A vacuum relief valve stands on a riser pipe above the aluminium deck of a cleaning head, and this piece joins the pipe to the deck, airtight at 0.6 bar of vacuum and in constant spray. Taking the deck's top as datum, the deck is 10 thick with a 44.3 mm hole in a round lug 62 across; the riser has a 38 bore, an M45 x 1.5 outside thread that ends 10.5 below its shoulder, and a shoulder 48 across, and it must come off for cleaning. With the riser off, a hex key for an M5 cap screw has to pass straight over the piece with its axis 26 above the deck; the order is 50 a year.

Deck and socket never part, so the socket is of weldable 6061 and is TIG-welded in, then anodised with the deck. The weld also makes the joint tight. A 44 mm spigot fills the deck's thickness and centres the piece, and the 54 mm body leaves 4 mm of lug all round for the bead.

The riser screws into an M45 x 1.5 thread 10.5 deep, with a 2.5 mm relief below it so that the tool can run out. Medium threadlocker makes this thread airtight, and still lets a wrench take the riser off. Below that the bore is 38, like the riser's, so nothing narrows the air's way.

The body stands only 16 mm above the deck, which leaves 10 up to the hex key's axis. It is turned from bar.

CAD program (CadQuery, mm):

```python
"""Valve socket. Its z is measured from the wall being cleaned, so the deck's top is at z = 92."""

import cadquery as cq

DECK_BOTTOM = 82
DECK_TOP = 92
RISER_BORE = 38
SOCKET_SPIGOT = 44
VALVE_SOCKET = (54, 108)

VALVE_THREAD = 45
RISER_FOOT = VALVE_SOCKET[1] - 10.5

# Welded into the deck. It is low, so that a hex key passes over it when the riser is off
d, top = VALVE_SOCKET

result = (
    cq.Workplane("XZ")
    .polyline([
        (RISER_BORE / 2, DECK_BOTTOM + 1),
        (RISER_BORE / 2 + 1, DECK_BOTTOM),
        (SOCKET_SPIGOT / 2 - 0.5, DECK_BOTTOM),
        (SOCKET_SPIGOT / 2, DECK_BOTTOM + 0.5),
        (SOCKET_SPIGOT / 2, DECK_TOP),
        (d / 2, DECK_TOP),
        (d / 2, top - 0.5),
        (d / 2 - 0.5, top),
        (VALVE_THREAD / 2, top),
        (VALVE_THREAD / 2, RISER_FOOT),
        ((VALVE_THREAD + 0.6) / 2, RISER_FOOT),
        ((VALVE_THREAD + 0.6) / 2, RISER_FOOT - 2.5),
        (RISER_BORE / 2, RISER_FOOT - 2.5),
    ])
    .close()
    .revolve(360, (0, 0, 0), (0, 1, 0))
)
```
